We need the top cover of a round robot vacuum: the face the customer sees first, 100,000 a year. We have no paint shop.

Millimetres, from the floor under the body's centre, X forward, Y left. It lies on a flat roof at Z 74.8, which ends in a groove at radius 162.3. The roof has three 4.3 holes, 3 deep, at (-120, 20), (20, 110) and (20, -110), and a moulding scar up to 0.5 high at (-30, 0).

A control panel lies in the same plane, its top at Z 76.5 with a 0.4 chamfer. It is a rounded square of half-width 42.5 (sides bowed to radius 102.5, corners 25) about X 32, drawn out 62.5 forwards. In front, the roof ends at radius 161.3, without the groove, and a bumper's ledge slides under the edge, 4.9 below the roof's level. A laser looks out above Z 78, so stay below that. Expect dust, hands and wet cloths.

The lid has to look good unpainted, so it is ABS, injection moulded in a polished cavity. It is 2.2 mm thick, which puts its top at Z 77, 1 mm under the laser's view.

The underside is flat for adhesive tape, so no screw shows. Three 4 mm pegs, 2 mm long, drop into the roof's holes and place it while the tape grips. They are cored to 2 mm, to avoid sink marks on the polished face. A shallow recess clears the scar.

The opening leaves 0.15 mm round the panel. A bevel round it falls to Z 76.1, where the panel's chamfer starts, so the joint reads as one neat groove and small height errors don't show. The outer edge slopes off over 2 mm. The wide gate sits at the rear edge.

The model, in FreeCAD:

```python
"""Lid."""

import math
import FreeCAD as App
import Part
from FreeCAD import Vector

ROOF = 74.8
LID_R, LID_TOP = 162.3, 77
LID_PEGS = [(-120, 20), (20, 110), (20, -110)]
HOUSING_SPRUE = (-30, 0)
TURRET_X = 32
PANEL_HALF = 42.5
PANEL_STRETCH = 62.5


def squircle(half, stretch, x, z):
    """The control panel's rounded square: bowed sides and round corners; stretch draws it out along X."""
    bow, corner, reach = half + 60, half - 17.5, 60
    c = (math.sqrt(2 * (bow - corner) ** 2 - reach ** 2) - reach) / 2
    lean = math.degrees(math.atan2(c, c + reach))  # where a side meets its corner
    far = x + stretch

    def arc(cx, cy, r, start, end):
        return Part.makeCircle(r, Vector(cx, cy, z), Vector(0, 0, 1), start, end)

    return Part.Wire([
        arc(far - reach, 0, bow, -lean, lean),
        arc(far + c, c, corner, lean, 90 - lean),
        arc(far, -reach, bow, 90 - lean, 90),
        Part.makeLine(Vector(far, half, z), Vector(x, half, z)),
        arc(x, -reach, bow, 90, 90 + lean),
        arc(x - c, c, corner, 90 + lean, 180 - lean),
        arc(x + reach, 0, bow, 180 - lean, 180 + lean),
        arc(x - c, -c, corner, 180 + lean, 270 - lean),
        arc(x, reach, bow, 270 - lean, 270),
        Part.makeLine(Vector(x, -half, z), Vector(far, -half, z)),
        arc(far, reach, bow, 270, 270 + lean),
        arc(far + c, -c, corner, 270 + lean, 360 - lean),
    ])


def pad(d, place, a, b, draft):
    """A round pad from level a to level b; it narrows towards b by the draft."""
    height = abs(b - a)
    return Part.makeCone(d / 2, d / 2 - height * math.tan(math.radians(draft)), height,
                         Vector(*place, a), Vector(0, 0, 1 if b > a else -1))


lid = Part.makeCylinder(LID_R, LID_TOP - 1.2 - ROOF, Vector(0, 0, ROOF))
lid = lid.fuse(Part.makeCone(LID_R, LID_R - 2, 1.2, Vector(0, 0, LID_TOP - 1.2)))

opening = Part.Face(squircle(PANEL_HALF + 0.15, PANEL_STRETCH, TURRET_X, ROOF))
lid = lid.cut(opening.extrude(Vector(0, 0, LID_TOP - ROOF)))
bevel = Part.makeLoft([
    squircle(PANEL_HALF + 1.6, PANEL_STRETCH, TURRET_X, LID_TOP),
    squircle(PANEL_HALF + 1.6 - math.tan(math.radians(58)), PANEL_STRETCH, TURRET_X, LID_TOP - 1),
], True, True)
lid = lid.cut(bevel)

lid = lid.multiFuse([pad(4, peg, ROOF, ROOF - 2, 5) for peg in LID_PEGS])
for peg in LID_PEGS:
    lid = lid.cut(pad(2, peg, ROOF - 2, ROOF, 5))
lid = lid.cut(pad(10, HOUSING_SPRUE, ROOF, ROOF + 0.6, 60))  # clears the scar of the housing's sprue

result = lid.removeSplitter()
Part.show(result)
```
